Behind the orbiting scroll of a vacuum pump, one part must hold both a bearing's outer ring, 40 mm in diameter, and the end of a sleeve of 80.05 mm bore and 83 mm outside; both are centred on the scroll's axis and end in one plane, 0.2 mm behind the scroll's rear face. Room air pushes the scroll forward with 680 N, which passes through this part into the bearing, whose inner ring, 24 mm across, must turn freely. Three idle cranks are already in place when it goes on, in 15 mm bearings at 29.5 mm radius and at 90°, 210° and 330°; each reaches up to 6.75 mm from its bearing's axis, and a fixed hub stands 7.15 mm behind the clamped plane, in room air. Yearly need: 3,000.

One flat ring can press on both neighbours, since they end in the same plane. It is laser cut from 3 mm S235, tumbled and zinc plated against rust.

The 34 mm bore covers 3 mm of the bearing's outer ring and stays 5 mm clear of the inner one. The 82.5 mm outside covers most of the sleeve's end without standing out past it.

Three 14 mm holes let the plate slide over the cranks, which reach 6.75 mm from the holes' centres. They are still narrower than the 15 mm bearings, so these cannot work their way out.

Six M4 screws at 30 mm radius sit between the crank holes and roughly midway between the two clamped rims. The thrust alone bends the plate with 6 × 680 × 11.5/(119 × 3²) = 44 MPa on the screw circle; tightening adds to that. At 0.6 N m each screw pulls with about 0.6/(0.2 × 0.004) = 750 N, and half of the 4,500 N from all six lands on each rim: 6 × 2,250 × 11.5/(119 × 3²) = 145 MPa. Together that is 189 MPa, under the 235 MPa at which S235 yields, and 2,250 N on the bearing is still three times the thrust. The usual 2 N m for M4 would give over 480 MPa and bend the plate for good, so the screws must be tightened to 0.6 N m only, and secured with thread lock. With button heads 2.2 mm high, almost 2 mm is left to the hub.

CAD program (build123d, mm):

```python
"""Clamp plate. It clamps the sleeve at its rim and the bearing's outer ring at its bore."""

import math
from build123d import *

def circle_of(radius, count, start=0):
    return [(radius * math.cos(a), radius * math.sin(a)) for k in range(count) for a in [math.radians(start + 360 * k / count)]]


PLATE_T = 3
SHOULDER_D = 34
SYNCS = circle_of(29.5, 3, 90)
SYNC_PASS = 14
CLAMP_D = 82.5
FLANGE_SCREWS = circle_of(30, 6)


def turned(profile):
    """A solid of revolution about z, from (diameter, z) points."""
    with BuildPart() as solid:
        with BuildSketch(Plane.XZ):
            Polygon(*[(d / 2, z) for d, z in profile], align=None)
        revolve(axis=Axis.Z)
    return solid.part


def ring(inner, outer, z0, z1):
    return turned([(inner, z0), (outer, z0), (outer, z1), (inner, z1)])


with BuildPart() as plate:
    add(ring(SHOULDER_D, CLAMP_D, 0, PLATE_T))
    with Locations(*SYNCS):
        Hole(SYNC_PASS / 2)
    with Locations(*FLANGE_SCREWS):
        Hole(4.5 / 2)

result = plate.part
```
